Under each motor of a spraying drone, a round housing 67.2 mm wide inside is open at the bottom, and this part closes it. A speed controller lies 2 mm above the part's inner face. Its hot transistors sit above a soft thermal pad of 14 by 44 mm, whose centre is 3 mm from the motor's axis toward the hub, with its long side across the arm; the heat must leave through the lid. Two 2.2 mm screws, 28 mm to either side of the axis, hold lid and board. Water that gets in has to run out, and some air should pass. The propeller blows over the housing. 1,200 a year.

Heat has to cross the lid into the propeller's air, so it is aluminium rather than plastic. A flat disc needs no forming: it is cut by laser from 1.21 mm 5052 sheet, tumbled to take off the burrs, and anodised against the spray.

At 66.6 mm it drops into the 67.2 mm opening with 0.3 mm all round. Two 2.5 mm holes clear the screws, which also press the lid against the thermal pad.

Six slots, each 12 by 2.4 mm, let air through and some of the water out. The open arm rises 7 degrees outward, so the rest collects at the inboard edge, where a notch 8 mm wide and 5 mm deep lets it out. The nearest slot begins 40.1 mm from that edge, so without the notch water would stand 40.1 x tan 7° = 4.9 mm deep before it ran out there, and the board lies only 2 mm up; surface tension can hold that depth in the 0.3 mm gap. Before the lid is made, the draining is to be tested. The slots all lie on the outboard side. The pad ends 4 mm from the axis and the first slots begin at 6.8 mm, so the metal under the transistors stays whole and can spread their heat.

The model, in FreeCAD:

```python
"""Pod lid. Also the speed controller's heat sink."""

import FreeCAD as App
import Part
from FreeCAD import Vector

LID_D, LID_T, LID_SCREW = 66.6, 1.21, 28
DRAIN = (5, 8)                      # notch in the inboard edge, the lowest: depth, width


def both(points):
    """Each point and its twin across the x axis."""
    return [(x, side * y) for x, y in points for side in (1, -1)]


def slot(x, y, length, width):
    """A round-ended slot along y, centred on x, y, as deep as the lid."""
    r = width / 2
    h = length / 2 - r
    wire = Part.Wire([
        Part.LineSegment(Vector(x + r, y - h, 0), Vector(x + r, y + h, 0)).toShape(),
        Part.Arc(Vector(x + r, y + h, 0), Vector(x, y + h + r, 0), Vector(x - r, y + h, 0)).toShape(),
        Part.LineSegment(Vector(x - r, y + h, 0), Vector(x - r, y - h, 0)).toShape(),
        Part.Arc(Vector(x - r, y - h, 0), Vector(x, y - h - r, 0), Vector(x + r, y - h, 0)).toShape(),
    ])
    return Part.Face(wire).extrude(Vector(0, 0, LID_T))


LID_VENTS = [(x, y) for x in (8, 14, 20) for y in (-9, 9)]

lid = Part.makeCylinder(LID_D / 2, LID_T)
cuts = [Part.makeCylinder(1.25, LID_T, Vector(x, y, 0)) for x, y in both([(0, LID_SCREW)])]
cuts += [slot(x, y, 12, 2.4) for x, y in LID_VENTS]
cuts.append(Part.makeBox(2 * DRAIN[0], DRAIN[1], LID_T,
                         Vector(-LID_D / 2 - DRAIN[0], -DRAIN[1] / 2, 0)))
lid = lid.cut(cuts)

result = lid
Part.show(result)
```
